Where a link track turns back at the rear of a small vehicle, an undriven wheel guides it, with the lugs of up to three links in it at once. The links have a 31 mm pitch and ride on a surface 4 mm inside their pin line; from the track's middle, paired guide lugs lie 10.4 to 16.4 mm out on each side, 8.5 and 22.5 mm along each link, and reach 5.5 mm past that surface, tapering from 4.5 mm thick along the link there to 2 mm at the tip. The wheel turns between plates 38 mm apart, on a fixed axle with two 8 × 16 × 5 mm bearings whose inner rings stop against a 10 mm shoulder 24 mm long. The two runs of track together pull with up to 570 N, in mud and wet. Four wheels a year are required.

Acetal runs quietly against the links, does not rust, and turns and mills easily, which suits four wheels a year.

Seven links make one turn. They lie round the wheel as flats, so the rim's radius is 15.5 / tan(180° / 7) − 4 = 28.2 mm. A smooth rim 20 mm wide in the middle carries the links and runs between the lugs, with 0.4 mm each side to keep the track on.

Outside the rim, each side has 14 notches, two for each link. They are 7 mm deep for lugs that reach 5.5 mm. The lugs of three links lie in the wheel at once and are not evenly spaced, so the notches have wide 3.8 mm root radii and flanks opening at 20 degrees.

The wheel is 34 mm wide, with a bearing pressed into each face. Each bearing takes 570 / 2 = 285 N. A 14 mm bore clears the axle's shoulder.

The model, in CadQuery:

```python
"""Nose wheel."""

import math
import cadquery as cq

LINK_PITCH = 31
KNUCKLE_R = 4
RIM_W, WHEEL_W = 20, 34  # the smooth rim between the lugs; the whole wheel
NOTCH_DEPTH, NOTCH_FLANK = 7, 20
NOSE_NOTCH_R = 3.8  # wider, because the lugs of three links lie in a nose wheel at once
NOSE_N = 7
NOSE_R = round(LINK_PITCH / 2 / math.tan(math.pi / NOSE_N) - KNUCKLE_R, 1)  # the links lie round it as a polygon
LEAD_IN = 0.4
BEARING_W = 5
BEARING_SEAT = 15.92
WHEEL_BORE = 14
BOTH = (-1, 1)


def notch_outline(plane, rim, radius):
    """One notch for the links' lugs, on the x axis: a round root and flanks that open past the rim."""
    root, spread = rim - NOTCH_DEPTH + radius, math.radians(NOTCH_FLANK)
    heel = (root - radius * math.sin(spread), radius * math.cos(spread))
    toe = (rim + NOTCH_DEPTH, heel[1] + (rim + NOTCH_DEPTH - heel[0]) * math.tan(spread))
    return (
        plane.moveTo(heel[0], -heel[1])
        .lineTo(toe[0], -toe[1])
        .lineTo(*toe)
        .lineTo(*heel)
        .threePointArc((rim - NOTCH_DEPTH, 0), (heel[0], -heel[1]))
        .close()
    )


def notched_wheel(rim, links, radius):
    wheel = cq.Workplane("XY").circle(rim).extrude(WHEEL_W / 2, both=True)
    for side in BOTH:
        plane = cq.Workplane("XY", origin=(0, 0, side * RIM_W / 2))
        notch = notch_outline(plane, rim, radius).extrude(side * WHEEL_W)
        for i in range(2 * links):
            wheel = wheel.cut(notch.rotate((0, 0, 0), (0, 0, 1), i * 180 / links))
    return wheel


blank = notched_wheel(NOSE_R, NOSE_N, NOSE_NOTCH_R)

wheel = (
    blank
    .faces(">Z").workplane(origin=(0, 0, 0)).cboreHole(WHEEL_BORE, BEARING_SEAT, BEARING_W)
    .faces("<Z").workplane(origin=(0, 0, 0)).cboreHole(WHEEL_BORE, BEARING_SEAT, BEARING_W)
    .faces("<Z or >Z").edges("%CIRCLE")
    .filter(lambda e: abs(e.radius() - BEARING_SEAT / 2) < 0.01)
    .chamfer(LEAD_IN)
)

result = wheel
```
